This cover closes the service hatch under a drone's body, and the power cables come in through it. Take the hatch's centre and the body's floor face as datum, z up into the body.

The hatch is 86 mm across; four 2.9 mm tapping screws sit at (±27, ±46.8). Two M16 x 1.5 cable glands (19 mm hexagon) go at (±13, -29) and one M12 x 1.5 (15 mm hexagon) at (0, 24), all fitted from below with 8 mm of thread. Inside, two battery terminals, 12 mm posts at (±10, 8), hold their cable lugs 26 mm up, at 50 V; a circuit board starts at 35 mm. A loose lug must not reach the other terminal. Mist and hosing from below. We make 5,000 drones a year, with one cover each.

The cover has to locate itself, hold three glands and keep two live terminals apart. Moulded in PA6-GF30 it does all three in one insulating piece.

The disc is 124 mm across and 2 mm thick, wide enough to take the screws outside the hatch. A ring 3 mm high centres it in the opening with 0.2 mm of play a side. Two millimetres won't hold a gland's thread, so each gland has a boss on the outside, 6 mm wider than its thread, which makes the hole 8 mm deep. Plain core pins mould the holes at 14.5 and 10.5 mm, because solid bosses this thick would shrink into voids. The threads are tapped after moulding, which saves unscrewing cores. The model still has these holes at the threads' full 16 and 12 mm.

Between the terminals stands a wall 30 mm high and 30 mm long. It passes the lugs by 4 mm and stops 5 mm short of the board. It starts 1.8 mm thick and thins upward with its draft, leaving about 3 mm to each post.

Screwed up dry, the disc doesn't keep hosing out: water can pass between it and the floor, and through the 0.2 mm gap round the ring, to the live terminals. So a 2 mm bead of silicone goes on the disc, all round the foot of the ring, before the hatch is shut, and gets a day to cure before any hosing. It is a neutral-cure one, because the acid from the common kind corrodes terminals. Each time the hatch has been opened, the old bead is scraped off and a fresh one laid.

The model, in FreeCAD:

```python
"""Bottom cover."""

import math
import FreeCAD as App
import Part
from FreeCAD import Vector

DRAFT = 0.6  # on moulded ribs, bores, threads and short walls
CLEAR = {3: 3.4, 4: 4.5, 5: 5.5}  # ISO 273 clearance holes
HATCH_D = 86
COVER_D, COVER_T, COVER_SCREW_R = 124, 2, 54
MAIN_GLANDS, PUMP_GLAND = [(13, -29), (-13, -29)], (0, 24)  # plus, minus and the pump's feed
GLAND_M16, GLAND_M12 = (16, 19, 25, 7.2), (12, 15, 21, 5.3)  # thread, flats, height, and the seal as closed on its lead
GLAND_SEAT = 8
GLAND_HOLES = [*((at, GLAND_M16[0]) for at in MAIN_GLANDS), (PUMP_GLAND, GLAND_M12[0])]
BARRIER_H = 30
UP = Vector(0, 0, 1)
DOWN = Vector(0, 0, -1)


def slope(degrees):
    return math.tan(math.radians(degrees))


def polar(r, degrees):
    return r * math.cos(math.radians(degrees)), r * math.sin(math.radians(degrees))


def rectangle(x0, y0, x1, y1, z):
    """A closed rectangular wire at the height z."""
    return Part.makePolygon([Vector(x0, y0, z), Vector(x1, y0, z), Vector(x1, y1, z), Vector(x0, y1, z), Vector(x0, y0, z)])


def peg(at, d, length, way=UP, draft=0):
    """A round boss or core pin that is d across at `at` and narrows along its way."""
    if draft:
        return Part.makeCone(d / 2, d / 2 - length * slope(draft), length, at, way)
    return Part.makeCylinder(d / 2, length, at, way)


def turned(profile):
    """A (radius, height) profile revolved about the Z axis."""
    points = [Vector(r, 0, z) for r, z in profile]
    face = Part.Face(Part.makePolygon([*points, points[0]]))
    return face.revolve(Vector(0, 0, 0), UP, 360)


COVER_SCREWS = [polar(COVER_SCREW_R, angle) for angle in (-60, 60, 120, 240)]

lip = HATCH_D / 2 - 0.2  # a bead of neutral-cure silicone round the ring's foot seals the disc to the floor
disc = turned([(0, -COVER_T), (COVER_D / 2 - 0.03, -COVER_T), (COVER_D / 2, 0), (lip, 0), (lip - 0.1, 2.5),
               (lip - 0.6, 3), (lip - 1.6, 3), (lip - 1.8, 0), (0, 0)])

lean = BARRIER_H * slope(DRAFT)
barrier = Part.makeLoft([rectangle(-0.9, -14, 0.9, 16, 0),
                         rectangle(-0.9 + lean, -14 + lean, 0.9 - lean, 16 - lean, BARRIER_H)], True, True)
seats = [peg(Vector(x, y, 0), d + 6, GLAND_SEAT, DOWN, 1) for (x, y), d in GLAND_HOLES]
cover = disc.multiFuse([barrier, *seats]).removeSplitter()

holes = [peg(Vector(x, y, -GLAND_SEAT - 1), CLEAR[3], GLAND_SEAT + 2) for x, y in COVER_SCREWS]
holes += [peg(Vector(x, y, -GLAND_SEAT - 1), d, GLAND_SEAT + 2) for (x, y), d in GLAND_HOLES]  # M16 x 1.5 and M12 x 1.5
cover = cover.cut(holes)

result = cover
Part.show(result)
```
